A pool robot must weigh almost nothing in water, and its brush end should be the lighter one because it climbs first. Above the brush, on each side, there is a flat deck with an upright post, 10 mm across and 24 mm high. From the post's axis it is 23 mm to the deck's front edge, 34 mm to the wall at its rear and 68 mm to the nearest screw head toward the middle. A rib of the shell passes over the post, 44.5 mm above the deck. Each side needs at least 1 N of net lift there, kept down to 2 m of depth for years in chlorinated water. 60,000 a year.

Lift is simply volume that never fills. A hollow plastic box could leak at a seam; closed-cell foam can't fill even when it is scratched. It is expanded in a shut mould at about 0.06 g/cm³.

The block is 76 x 42 x 44 mm. After draft, rounded edges and the hole it displaces about 129 cm³ and weighs 8 g, which gives (0.129 - 0.008) x 9.81 = 1.2 N. Its 42 mm depth stays 2 mm inside the deck's front edge, and at 44 mm high it stops 0.5 mm under the rib, so it can't float off.

The hole is 9.5 mm wide and 25 mm deep: the foam grips the 10 mm post without a screw or glue, and the block reaches the deck before the post reaches the hole's end. Sides lean 2° for the mould. How much lift it loses at 2 m is to be tested.

The part in build123d (millimetres):

```python
"""Float. Lightens the brush end, which climbs first."""

from build123d import *

DRAFT = 0.6
CUT = Mode.SUBTRACT
FLOAT_SIZE = (76, 42, 44)
FLOAT_POST = (10, 24)


def span(middle, size):
    return middle - size / 2, middle + size / 2


def raise_(sketch, start, end, draft=DRAFT, mode=Mode.ADD, plane=Plane.XY):
    """Extrudes a flat sketch from height start on the plane to height end; it narrows on the way by the draft."""
    prism = extrude(sketch.faces(), abs(end - start), taper=draft, mode=Mode.PRIVATE)
    solids = [solid if solid.center().Z * (end - start) > 0 else solid.mirror(Plane.XY) for solid in prism.solids()]
    add([plane.offset(start) * solid for solid in solids], mode=mode)


def oblong(xs, ys, r=0):
    with BuildSketch(mode=Mode.PRIVATE) as sketch:
        with Locations((sum(xs) / 2, sum(ys) / 2)):
            size = abs(xs[1] - xs[0]), abs(ys[1] - ys[0])
            RectangleRounded(*size, r) if r else Rectangle(*size)
    return sketch.sketch


def pad(xs, ys, start, end, r=0, draft=DRAFT, mode=Mode.ADD, plane=Plane.XY):
    """A drafted block, rib or pocket."""
    raise_(oblong(xs, ys, r), start, end, draft, mode, plane)


def peg(spots, d, start, end, draft=DRAFT, mode=Mode.ADD, plane=Plane.XY):
    """Drafted round bosses or holes."""
    with BuildSketch(mode=Mode.PRIVATE) as sketch:
        with Locations(*spots):
            Circle(d / 2)
    raise_(sketch.sketch, start, end, draft, mode, plane)


with BuildPart() as block:
    pad(span(0, FLOAT_SIZE[0]), span(0, FLOAT_SIZE[1]), 0, FLOAT_SIZE[2], 6, 2)
    fillet(block.faces().sort_by(Axis.Z)[-1].edges(), 3)
    peg([(0, 0)], FLOAT_POST[0] - 0.5, 0, FLOAT_POST[1] + 1, mode=CUT)

result = block.part
```
